This part is the foot of a 260 kg welding robot. Datum: the slewing axis at floor level, x forward, z up, mm.

- Plinth: four M16 anchors on a 300 square; two Ø10 pins at x 150, y ±118.
- Slewing reducer: fixed Ø170 face at z 110, nine M12 on a 130 circle from below, Ø8 dowel at x −65, grease port at R76, 100°. Its Ø200 case turns from z 115 up and its Ø250 flange from z 140 up, with M12 heads under the flange down to z 128; the turret passes at z 164.
- Under that face: sleeve flange Ø76 × 4, then a Ø56 bush with flange Ø64 × 3.
- Cables loop below at R46; entry frame at x −154, z 58: window 112 × 46, M5 on 130 × 32.
- Bottom plate Ø272, M5 on 254.
- Connector box: M5 on 246 × 126 at x −190, z 82.
- Stop block: x −190 to −162, y ±35, seat z 142, M10 at y ±22.
- Earth lug: M5 at x −154, y 40, z 100.

Loads: 3,500 N m overturning, 1,500 N m slewing. Hose water. 400 a year.

Overturning pulls 3,500 / 0.3 / 2 = 5.8 kN on each of two anchors, and over a corner up to 3,500 / 0.424 = 8.25 kN on one, so strength is easy and stiffness matters. Mass does no harm at floor level. That points to cast iron, and at 400 a year to sand.

One core forms both rooms: the cup round the reducer and the cable room below it. Between them stays a deck, 18 mm thick under the reducer's face, which the nine M12 clamp. The drum is about Ø304 with walls of 12 to 15 mm, and the cup clears the Ø250 flange by about 12 mm all round. The foot is 350 square and 26 thick, to bring the anchors outside the drum. Its four cast anchor seats are Ø34 and narrow to Ø33 at the floor, so that an M16 washer, which is Ø30, lies flat; a Ø30 seat would narrow to Ø29, and the washer would ride on the rim.

The stop block lies in a milled pocket, so the pocket's walls take the blow and not its screws. A Ø8 weep hole drains water from the cup. The grease drain, Ø10.2 at z 100.5, leaves 2.8 mm of iron under the port's O-ring step; at z 102.5 it would leave only 0.8 mm, which may break out. Milling comes from below, above and the rear only.

CAD program (CadQuery, mm):

```python
"""Base."""

import math
import cadquery as cq

DRAFT = 1.5
STOCK = 3                       # on cast faces that are machined
LEAD = 0.5                      # chamfer at seats and shaft ends
PILOT_PLAY = 0.03               # the h7 pilots of motors and reducers, in H7 seats
CORD = 2
GLAND_DEPTH = 1.6
METRIC = {5: dict(pitch=0.8, drill=4.2, clear=5.5), 10: dict(pitch=1.5, drill=8.5, clear=11), 12: dict(pitch=1.75, drill=10.2, clear=13.5)}


def top(z, x=0, y=0):
    return cq.Workplane(cq.Plane((x, y, z), (1, 0, 0), (0, 0, 1)))


def under(z, x=0, y=0):
    """Its axes are x and -y."""
    return cq.Workplane(cq.Plane((x, y, z), (1, 0, 0), (0, 0, -1)))


def near(y, x=0, z=0):
    """Faces -y; its axes are x and z."""
    return cq.Workplane(cq.Plane((x, y, z), (1, 0, 0), (0, -1, 0)))


def fore(x, y=0, z=0):
    """Faces +x; its axes are y and z."""
    return cq.Workplane(cq.Plane((x, y, z), (0, 1, 0), (1, 0, 0)))


def aft(x, y=0, z=0):
    """Faces -x; its axes are y and -z."""
    return cq.Workplane(cq.Plane((x, y, z), (0, 1, 0), (-1, 0, 0)))


def polar(r, angle):
    return r * math.cos(math.radians(angle)), r * math.sin(math.radians(angle))


def corners(*points):
    """The circles that round the corners (x, y, r) of a polygon."""
    circles = []
    for before, (x, y, r), after in zip(points[-1:] + points[:-1], points, points[1:] + points[:1]):
        corner = cq.Vector(x, y)
        a, b = (cq.Vector(*before[:2]) - corner).normalized(), (cq.Vector(*after[:2]) - corner).normalized()
        centre = corner + (a + b) * (r / abs(a.cross(b).z))
        circles.append((centre.x, centre.y, math.copysign(r, b.cross(a).z)))
    return circles


def tangents(circles):
    runs = []
    for (xa, ya, ra), (xb, yb, rb) in zip(circles, circles[1:] + circles[:1]):
        angle = math.atan2(yb - ya, xb - xa) - math.acos((ra - rb) / math.hypot(xb - xa, yb - ya))
        out = cq.Vector(math.cos(angle), math.sin(angle))
        runs.append((cq.Vector(xa, ya) + out * ra, cq.Vector(xb, yb) + out * rb))
    return runs


def outline(circles, z):
    """The wire of a band at height z."""
    runs, edges = tangents(circles), []
    for (p, q), (s, _), (x, y, r) in zip(runs, runs[1:] + runs[:1], circles[1:] + circles[:1]):
        centre = cq.Vector(x, y)
        middle = centre + ((q - centre) + (s - centre)).normalized() * abs(r)
        edges += [cq.Edge.makeLine(p, q), cq.Edge.makeThreePointArc(q, middle, s)]
    return cq.Wire.assembleEdges(edges).moved(cq.Location((0, 0, z)))


def turned(at, profile):
    """A solid turned from points (r, z), at each point of a workplane."""
    shape = cq.Workplane("XZ").polyline(profile).close().revolve(360, (0, 0, 0), (0, 1, 0)).val()
    return at.eachpoint(lambda loc: shape.moved(loc), True)


def tapped(at, m, depth, above=0):
    r, core, deep = m / 2, METRIC[m]["drill"] / 2, depth + 3 * METRIC[m]["pitch"]
    return turned(at, [(0, above), (r, above), (r, -depth), (core, -depth), (core, -deep), (0, -deep - core * math.tan(math.radians(20)))])


PORT_RING = 11
BASE_TOP, BASE_R, BASE_WALL = 160, 152, 11
FOOT, FOOT_H, ANCHOR_SPAN, ANCHOR_D = 350, 26, 300, 18
FOOT_RELIEF = (110, 9)
ANCHOR_SEAT, ANCHOR_SUNK = 34, 1.5              # the seat narrows by 1, and takes an M16 washer of 30
FLOOR_PIN, FLOOR_PINS = 10, [(150, 118), (150, -118)]           # two pins place the robot on its plinth
BASE_BACK, BASE_HALF = -190, 131
DECK = (92, 113)
J1_FACE = 110
J1_OUTPUT_D = 170
BOTTOM_D, BOTTOM_SEAT, BOTTOM_MOUTH = 272, 13, 236              # the plate that closes the cable room
ENTRY_X, ENTRY_Z, ENTRY_WINDOW = -154, 58, (112, 46)            # size 24B cable entry into that room
BUSH_SEAT, BUSH_FLANGE = 56, (64, 3)            # the bush under the sleeve
J1_PORT_R, J1_PORT_ANGLE = 76, 100
WEEP_D, CUP_WEEP_ANGLE, CUP_WEEP_DEPTH = 8, 80, 54              # a weep hole lets water out of the reducer's cup, below its seal
STOP_BLOCK_X = (BASE_BACK, -162)
STOP_BLOCK_HALF = 35
STOP_BLOCK_Z = 142
AXIS = (0, 0, 0), (0, 0, 1)

# The cast skin
edge, waist = FOOT / 2, FOOT / 2 - 8
quarter = [(waist, 92, 8), (edge, 108, 8), (edge, edge - 12, 6), (edge - 12, edge, 6), (108, edge, 8), (92, waist, 8)]
foot = corners(*((x * c - y * s, x * s + y * c, r) for c, s in ((1, 0), (0, 1), (-1, 0), (0, -1)) for x, y, r in quarter))
inset = (FOOT_H + STOCK) * math.tan(math.radians(DRAFT))
foot_top = [(x, y, r - inset) for x, y, r in foot]
skin = cq.Workplane(obj=cq.Solid.makeLoft([outline(foot, -STOCK), outline(foot_top, FOOT_H)], True)).faces(">Z").edges().fillet(3)

skin = skin.union(top(-STOCK).circle(BASE_R + 1.5).extrude(BASE_TOP + 2 * STOCK, taper=1))
for x0, x1, half, r in ((BASE_BACK + 8, -40, BASE_HALF + 1, 6), (BASE_BACK - STOCK - 2, BASE_BACK + 22, BASE_HALF + 5, 5)):
    block = cq.Sketch().rect(x1 - x0, 2 * half).vertices().fillet(r)
    skin = skin.union(top(-STOCK, (x0 + x1) / 2).placeSketch(block).extrude(BASE_TOP + 2 * STOCK, taper=1))

# The foot, the top and the back are faced
base = skin.intersect(cq.Workplane().box(375, 370, BASE_TOP, centered=(False, True, False)).translate((BASE_BACK, 0, 0)))

# The reducer's cup above the deck, and the cable room under it with its tunnel to the rear
inner, (wide, high) = BASE_R - BASE_WALL, ENTRY_WINDOW
cup_floor, room_top = DECK[1] + STOCK, DECK[0] - STOCK
cup = cq.Workplane(obj=cq.Solid.makeCone(inner - 5, inner - 3, BASE_TOP + 10 - cup_floor, cq.Vector(0, 0, cup_floor)))
room = cq.Workplane(obj=cq.Solid.makeCone(inner, inner - 2, room_top - 30, cq.Vector(0, 0, 30)))
base = (
    base.cut(cup.faces("<Z").edges().fillet(6))
    .cut(room.faces("<Z").edges().fillet(4).faces(">Z").edges().fillet(8))
    .cut(top(-20).circle(BOTTOM_MOUTH / 2).extrude(60))
    .cut(fore(BASE_BACK - 30, 0, ENTRY_Z).rect(wide, high).extrude(110).edges("|X").fillet(5))
    .cut(fore(BASE_BACK - 30, 0, 66).rect(224, 96).extrude(ENTRY_X - STOCK - BASE_BACK + 30).edges("|X").fillet(12))
    .cut(aft(ENTRY_X, 0, 66).rect(218, 90).extrude(STOCK + 1).edges("|X").fillet(10))
)

# The underside
base = (
    base.cut(top(0).rect(FOOT_RELIEF[0], 400).extrude(FOOT_RELIEF[1]))
    .cut(top(0).circle(BOTTOM_D / 2 + 1).extrude(BOTTOM_SEAT))
    .cut(tapped(under(BOTTOM_SEAT).polarArray(127, 0, 360, 6), 5, 10))
    .cut(top(0).pushPoints(FLOOR_PINS).circle(FLOOR_PIN / 2).extrude(FOOT_H + 1))
    .cut(top(0).rarray(ANCHOR_SPAN, ANCHOR_SPAN, 2, 2).circle(ANCHOR_D / 2).extrude(FOOT_H + 0.5))
    .cut(turned(top(FOOT_H).rarray(ANCHOR_SPAN, ANCHOR_SPAN, 2, 2),
                [(0, -ANCHOR_SUNK), (ANCHOR_SEAT / 2 - 0.5, -ANCHOR_SUNK), (ANCHOR_SEAT / 2, 0), (0, 0)]))
)

# The deck, with the seats of the reducer, the sleeve and its bush
sleeve_seat = J1_FACE - 4
output_r, sleeve_r = J1_OUTPUT_D / 2, 38
base = (
    base.cut(under(DECK[0]).circle(80).extrude(STOCK + 1))
    .cut(turned(top(0), [
        (0, DECK[0] - 1), (BUSH_SEAT / 2, DECK[0] - 1),
        (BUSH_SEAT / 2, sleeve_seat - BUSH_FLANGE[1]), (BUSH_FLANGE[0] / 2, sleeve_seat - BUSH_FLANGE[1]),
        (BUSH_FLANGE[0] / 2, sleeve_seat), (sleeve_r, sleeve_seat),
        (sleeve_r, J1_FACE - LEAD), (sleeve_r + LEAD, J1_FACE), (output_r, J1_FACE),
        (output_r, DECK[1] - LEAD), (output_r + LEAD, DECK[1]), (105, DECK[1]),
        (105, DECK[1] + STOCK + 1), (0, DECK[1] + STOCK + 1),
    ]))
    .cut(top(DECK[0]).polarArray(65, 0, 360, 9).circle(METRIC[12]["clear"] / 2).extrude(J1_FACE - DECK[0] + 0.5))
    .cut(top(J1_FACE, -65).slot2D(1 + 8 + PILOT_PLAY, 8 + PILOT_PLAY).extrude(-11))
    .cut(top(J1_FACE, *polar(J1_PORT_R, J1_PORT_ANGLE)).circle((PORT_RING + 2 * CORD + 0.4) / 2).extrude(-GLAND_DEPTH))
    .cut(top(J1_FACE, *polar(J1_PORT_R, J1_PORT_ANGLE)).circle(PORT_RING / 2).extrude(-13))
)

# The seat of the stop block
stop_pocket = top(BASE_TOP, (BASE_BACK - 20 + STOP_BLOCK_X[1]) / 2).rect(STOP_BLOCK_X[1] - BASE_BACK + 20, 2 * STOP_BLOCK_HALF)
base = (
    base.cut(stop_pocket.extrude(STOP_BLOCK_Z - BASE_TOP).edges("|Z").fillet(7))
    .cut(tapped(top(STOP_BLOCK_Z, sum(STOP_BLOCK_X) / 2).pushPoints([(0, 22), (0, -22)]), 10, 16))
)

# Tapped holes for the rear panel, the cable entry and the earth screw
base = (
    base.cut(tapped(aft(BASE_BACK, 0, 82).rarray(246, 126, 2, 2), 5, 12))
    .cut(tapped(aft(ENTRY_X, 0, ENTRY_Z).rarray(130, 32, 2, 2), 5, 10))
    .cut(tapped(aft(ENTRY_X, 40, 100), 5, 10))
)

# The side holes
draft = math.tan(math.radians(1))
for z in (53, 97, 141):
    base = base.cut(tapped(near(-BASE_HALF - 1 + (z + STOCK) * draft, -105, z), 5, 12, 2))

drain_z = sum(DECK) / 2 - 2     # below the middle of the deck, to leave iron under the port's O-ring
weep_r = WEEP_D / 2
weep = turned(fore(BASE_R + 1.5 - (J1_FACE + STOCK) * draft, 0, J1_FACE),
              [(0, 2), (weep_r, 2), (weep_r, -CUP_WEEP_DEPTH), (0, -CUP_WEEP_DEPTH - weep_r * math.tan(math.radians(31)))])
base = (
    base.cut(fore(BASE_R + 2, 0, drain_z).circle(METRIC[12]["drill"] / 2).extrude(J1_PORT_R - BASE_R).rotate(*AXIS, J1_PORT_ANGLE))
    .cut(fore(BASE_R + 2, 0, drain_z).circle(12 / 2).extrude(-16).rotate(*AXIS, J1_PORT_ANGLE))
    .cut(weep.rotate(*AXIS, CUP_WEEP_ANGLE))
)

result = base
```
